At each end of a cylinder's carriage something has to scrape the barrel clean, keep the guides' grease in, and press a plastic cover strip back into the barrel's top. Heights are from the bore axis, lengths outward from the carriage's end.

- Barrel: top at 16.5, 36 wide, with 90 degree V grooves in its sides, 3 deep, centred at 11. Below 6.4 it flares out.
- Cover strip: 10 wide, flush with the top when home. It arrives slightly raised and must be home by 10.4, but not clamped, as it drags.
- Housing: a pocket 40 wide, roof at 21.3, 11 deep, walls drafted 3 degrees, open below.
- M3 screws come in from both sides at 4.7 along and 11.6 high; their tips reach 19.4 from the centre. With the screws out, grease is to go in there.

Speed to 1.5 m/s, -30 to +80 °C, factory dust. Make 12,000 a year.

Scraping, pressing and holding grease can share one piece if it is tough and elastic, so it is injection-moulded polyurethane that fills the housing's pocket, 11 deep.

At the outer end stands a lip only 0.6 thick. It bites 0.35 into the barrel's top and the flanks of the V grooves and folds over as it runs. Behind it the body keeps 1.2 off the top and the groove flanks, which makes a store for grease.

In the middle of that space a pad 9 wide curves down from 0.5 above the barrel's top to level with it at 10.4, so the strip is eased home without being pinched. In front of the pad the lip can't fold, so there it bites just 0.1.

The legs end at 6.9 by the carriage, 0.5 clear of the flare, and the draft lifts them to 7.5 at the lip. A 1.5 hole through each leads grease into the V groove; the screw tips press about 0.4 into the legs, which shuts the holes and holds the wiper.

The lip has to scrape the whole of the V grooves, or dust gets in to the guides and grease out. The grooves' lower edges lie at 7.5, and legs that ended at 7.6 by the carriage would leave the lip 0.7 short of them. The roots lie 15 from the centre, so the lip's tips reach in to 14.65, to bite 0.35 there too. Tips as blunt as the ridges behind them would end at 15.25 and leave a gap of 0.25.

CAD program (build123d, mm):

```python
"""Wiper. Its thin lip folds over on the barrel; ahead of the pad, where it can't fold, it bites less.
The tips of the side screws hold it in the cover and shut the holes through which the guides are greased."""

import math
from build123d import *

SLIP = 0.1
CORE_DRAFT = 3
TOP = 16.5
TOP_W = 36
VEE_Z, VEE_DEPTH, VEE_ROOT = 11, 3, 1
SKIRT_W = 51
GUIDE_NOSE = 15.3
LID_T = 13.5
LID_WALL = 2.5
SIDE_SCREW_X = 4.7
SIDE_SCREW_Z = 11.6
WIPER_T, WIPER_W, WIPER_TOP, WIPER_FOOT = LID_T - LID_WALL, 40, 21.3, 6.9  # the draft lifts the foot to the V grooves' lower edges at the lip
WIPER_LIP, WIPER_BITE, WIPER_RELIEF, GREASE_D = 0.6, 0.35, 1.2, 1.5
PRESSER_W, PRESSER_BITE, PRESSER_LEAD = 9, 0.1, 0.5


def slope(degrees):
    return math.tan(math.radians(degrees))


def both_sides(half):
    """A closed outline from its right half, given from the top down."""
    return [*half, *((-y, z) for y, z in reversed(half) if y)][::-1]


def symmetric(half):
    """A face from the right half of its outline; a third number rounds that corner."""
    with BuildSketch() as outline:
        Polygon(*both_sides([p[:2] for p in half]), align=None)
        for y, z, radius in (p for p in half if len(p) == 3):
            fillet([v for v in outline.vertices() if math.hypot(abs(v.X) - y, v.Y - z) < 1e-4], radius)
    return outline.sketch


def turned(profile):
    """A solid about the x axis from (x, radius) points."""
    with BuildPart() as part:
        with BuildSketch():
            Polygon(*profile, align=None)
        revolve(axis=Axis.X)
    return part.part


def hole(at, along, *steps, point=0, lead=0.0):
    """The room of a stepped hole. Each step is (diameter, depth); the mouth may have a lead-in, and the end a drill's point."""
    mouth = steps[0][0] / 2
    profile, start = [(-1, 0), (-1, mouth + lead), *([(0, mouth + lead)] if lead else [])], lead or None
    for d, depth in steps:
        profile += [(x, d / 2) for x in (start, depth) if x is not None]
        start = depth
    profile.append((start + (steps[-1][0] / 2 / slope(point / 2) if point else 0), 0))
    return Plane(at, z_dir=along).location * Rot(0, -90, 0) * turned(profile)


def wiper_opening(gap, side, blunt=0.0):
    """The barrel's top and V grooves with gap to spare, and its upper edges with side to spare. The ridges left in the grooves can be cut back by blunt."""
    edge, root = TOP_W / 2 + side, TOP_W / 2 - VEE_DEPTH + gap + blunt
    flank = TOP_W / 2 - VEE_DEPTH - VEE_ROOT / 2 + gap * math.sqrt(2)
    return symmetric([(edge, TOP + gap, 0.6), *((y, VEE_Z + s * (y - flank)) for y, s in ((edge, 1), (root, 1), (root, -1), (edge, -1))), (edge, 0)])


def wiper_relief():
    """The room behind the lip, which holds the guides' grease, less the curved pad that zips the cover strip home."""
    lip = WIPER_T - WIPER_LIP
    with BuildPart() as relief:
        extrude(Plane.YZ * wiper_opening(WIPER_RELIEF, WIPER_RELIEF / 2, blunt=0.6), lip, dir=(1, 0, 0))
        with BuildSketch(Plane.XZ):
            with BuildLine():
                pad = TangentArc((lip, TOP), (0, TOP + PRESSER_LEAD), tangent=(-1, 0))
                Polyline(pad @ 1, (0, WIPER_TOP), (lip, WIPER_TOP), pad @ 0)
            make_face()
        extrude(amount=PRESSER_W / 2, both=True, mode=Mode.SUBTRACT)
    return relief.part


def grease_hole(side, depth=SKIRT_W / 2):
    """The room of a pin on the side screw's axis, from the root of the V groove outward."""
    return hole((SIDE_SCREW_X, side * GUIDE_NOSE, SIDE_SCREW_Z), (0, side, 0), (GREASE_D, depth))


with BuildPart() as wiper:
    extrude(Plane.YZ * symmetric([(WIPER_W / 2, WIPER_TOP, 1.5), (WIPER_W / 2, WIPER_FOOT)]), WIPER_T, dir=(1, 0, 0), taper=CORE_DRAFT)
    add([wiper_relief(), grease_hole(-1), grease_hole(1)], mode=Mode.SUBTRACT)
    with BuildSketch(Plane.YZ.offset(WIPER_T)):
        add(wiper_opening(-WIPER_BITE, -SLIP))
        Rectangle(PRESSER_W, TOP - PRESSER_BITE, align=(Align.CENTER, Align.MIN))
    extrude(amount=-WIPER_T, mode=Mode.SUBTRACT)

result = wiper.part
```
